A slip clutch in a robot's joint brake clamps a thin steel star between two friction rings. This part passes the spring's force to the upper ring and must turn with the hub. Datum: the hub axis.

- Hub 35 mm in diameter, with two flats 32.8 mm apart.
- Friction ring, 43 mm outside and 35.3 mm inside, is bonded to one face.
- A disc spring, 51.5 mm outside, presses on the other face with 135 N, at its outer edge.
- The clutch slips at 1.85 N m, half of it through this part.
- A fixed plate surrounds it, with a 53 mm bore.
- Height is short: no more than 1.2 mm.
- Turns at up to 2,565 rpm, dry, 0 to 50 °C.
- 1,800 a year.

The spring presses near the rim while the friction ring supports the part only out to 21.5 mm radius, and nothing holds its inner edge down, so the whole washer dishes like a disc spring. With 135 N acting 6.1 mm outside the middle of the ring, a 1 mm sheet sees some 116 MPa at the bore. Spring strip bears that easily, but it tilts by 0.021 rad, or 0.08 mm across the ring's width. As drawn, then, the ring is not pressed evenly: it bears on its outer edge, and the clutch slips at up to 2.03 N m, 10% too much. Sheet of 1.2 mm would still tilt by 0.05 mm. So before the clutch is built, the free face of the bonded ring must be turned to a slight cone, 0.08 mm thinner at the outside than at the bore; under load it then lies flat and slips at 1.85 N m.

The drive is the harder task. The bore has two flats, 33.0 mm apart, that sit on the hub's with 0.1 mm of play each. Half of the slip torque, 0.93 N m, bears on their ends about 6 mm from the middle, so each takes some 76 N on an edge 1 mm thick. Soft sheet would be dented by the repeated jerks, so I choose hard-rolled 301 spring strip.

The outside is 51.8 mm. It carries the whole edge of the spring and clears the fixed plate by 0.6 mm. A laser cuts the outline and the bore in one go.

The part in CadQuery (millimetres):

```python
"""Large thrust washer."""

import cadquery as cq

THRUST_T = 1

shaft_r = 17.5
clutch_d = (51.5, 35.5)  # brake
clip_groove = 16.5
hub_flats = 2 * clip_groove - 0.2

bore = (
    cq.Workplane("XY")
    .circle(shaft_r + 0.1)
    .extrude(THRUST_T)
    .intersect(cq.Workplane("XY").rect(hub_flats + 0.2, 3 * shaft_r).extrude(THRUST_T))
)
disc = cq.Workplane("XY").circle(clutch_d[0] / 2 + 0.15).extrude(THRUST_T).cut(bore)

result = disc
```
